This part closes the inboard side of a wheel hub motor and turns with the wheel. All heights are along the axle, outward from the tyre's middle, so inboard is negative.
- Rim: end face at -28, bore 182 mm, six M4 threads on a 192 mm circle.
- Tyre: its bead sits on 203.2 mm and must be held sideways. The recess in its side is 217 mm across.
- Ball bearing 6204 (47 outside, 14 wide), from -26 to -40.
- Shaft seal 30 x 47 x 7, inboard of the bearing.
- Brake disc: 2 thick, bore 52, six M4 screws on a 62 mm circle, seated at -50.
- A fixed fork leg stands at -72.
- Loads: 1.2 kN across the bearing in a sliding corner; 40 N m from the brake.
- Spray and grit outside, magnets and windings inside.
- 200 a year.

One turned piece of 6061 aluminium holds bearing, seal and disc on a common axis. At 200 a year, turning needs no mould, and the accurate faces would need turning anyway.

The plate is 5 mm thick inside the rim and 3 at its edge. That edge is 216 mm across, so it overlaps the tyre's bead by 6.4 and still fits the recess. A spigot 2 mm long and 181.94 across centres the cover in the rim and takes the side loads off the six screws.

Bearing and seal share one 74 mm boss. Between them a lip of 41 mm bore stops both. The bearing's seat is 46.98, a light press fit, and is cut in the same chucking as the spigot, so the wheel runs true.

The boss ends at -50 with a 51.8 mm spigot for the disc. Its wall leaves room for M4 threads 10 deep: the brake's 40 N m puts only 40 / 0.031 / 6 = 215 N on each screw.

CAD program (build123d, mm):

```python
"""Inner cover."""

import math
from build123d import *

RIM_HALF = 28
RING_D = 182
COVER_D, COVER_T, SPIGOT, COVER_PCD = 216, 3, 2, 192
INNER_BEARING = (20, 47, 14)
SEAL = (30, 47, 7)
SEAT_GRIP = 0.02
DISC_T = 2
DISC_AT = -50
DISC_BORE = 52
DISC_PCD = 62
PITCH = {3: 0.5, 4: 0.7, 5: 0.8, 6: 1, 8: 1.25}
CLEAR = {3: 3.4, 4: 4.5, 5: 5.5, 6: 6.6, 8: 9}


def tan(degrees):
    return math.tan(math.radians(degrees))


def cos(degrees):
    return math.cos(math.radians(degrees))


def polar(r, degrees, about=(0, 0)):
    return about[0] + r * cos(degrees), about[1] + r * cos(90 - degrees)


def circle_of(pcd, count, start=0):
    return [polar(pcd / 2, start + 360 * k / count) for k in range(count)]


def outline(*points):
    """A face through corners (x, y) or (x, y, radius)."""
    with BuildSketch() as sketch:
        Polygon(*[p[:2] for p in points], align=None)
        for p in points:
            if len(p) > 2 and p[2]:
                fillet(sketch.vertices().sort_by_distance((*p[:2], 0))[0], p[2])
    face = sketch.face()
    return face if face.normal_at().Z > 0 else -face


def turned(*points):
    """A body of revolution about z through (radius, z) or (radius, z, corner radius)."""
    return Solid.revolve(Plane.XZ * outline(*points), 360, Axis.Z)


def tapped(d, depth):
    """A blind tapped hole below z = 0: the thread, and the tap drill three pitches deeper."""
    core, floor = (d - PITCH[d]) / 2, -depth - 3 * PITCH[d]
    return turned((0, 0), (d / 2, 0), (d / 2, -depth), (core, -depth), (core, floor), (0, floor - core * tan(20)))


def facing(point, way, x_dir=None):
    """A place whose z points this way."""
    return Plane(point, x_dir=x_dir, z_dir=way).location


WEB = RIM_HALF - SPIGOT
INNER_AT = -WEB - INNER_BEARING[2]
COVER_SCREWS = circle_of(COVER_PCD, 6)
COVER_FACE, SEAL_AT = RIM_HALF + COVER_T, INNER_AT - 2.5
INNER_SEAT = (INNER_BEARING[1] - SEAT_GRIP) / 2
INNER_COVER_PROFILE = [(INNER_BEARING[1] / 2 + 0.5, -WEB), (RING_D / 2 - 0.5, -WEB), (RING_D / 2 - 0.03, -WEB - 0.5), (RING_D / 2 - 0.03, -RIM_HALF), (COVER_D / 2, -RIM_HALF), (COVER_D / 2, -COVER_FACE),
                       (44, -COVER_FACE), (37, -COVER_FACE - 7), (37, DISC_AT), (DISC_BORE / 2 - 0.1, DISC_AT), (DISC_BORE / 2 - 0.1, DISC_AT - DISC_T), (SEAL[1] / 2 + 0.5, DISC_AT - DISC_T),
                       (SEAL[1] / 2, DISC_AT - DISC_T + 1), (SEAL[1] / 2, SEAL_AT), (20.5, SEAL_AT), (20.5, INNER_AT), (INNER_SEAT, INNER_AT), (INNER_SEAT, -WEB - 0.5)]
DISC_SCREWS = circle_of(DISC_PCD, 6)

with BuildPart() as cover:
    with BuildSketch(Plane.XZ):
        Polygon(*INNER_COVER_PROFILE, align=None)
    revolve(axis=Axis.Z)
    with Locations(*COVER_SCREWS):
        Hole(CLEAR[4] / 2)
    with Locations(*[facing((*at, DISC_AT), (0, 0, -1)) for at in DISC_SCREWS]):
        add(tapped(4, 10), mode=Mode.SUBTRACT)

result = cover.part
```
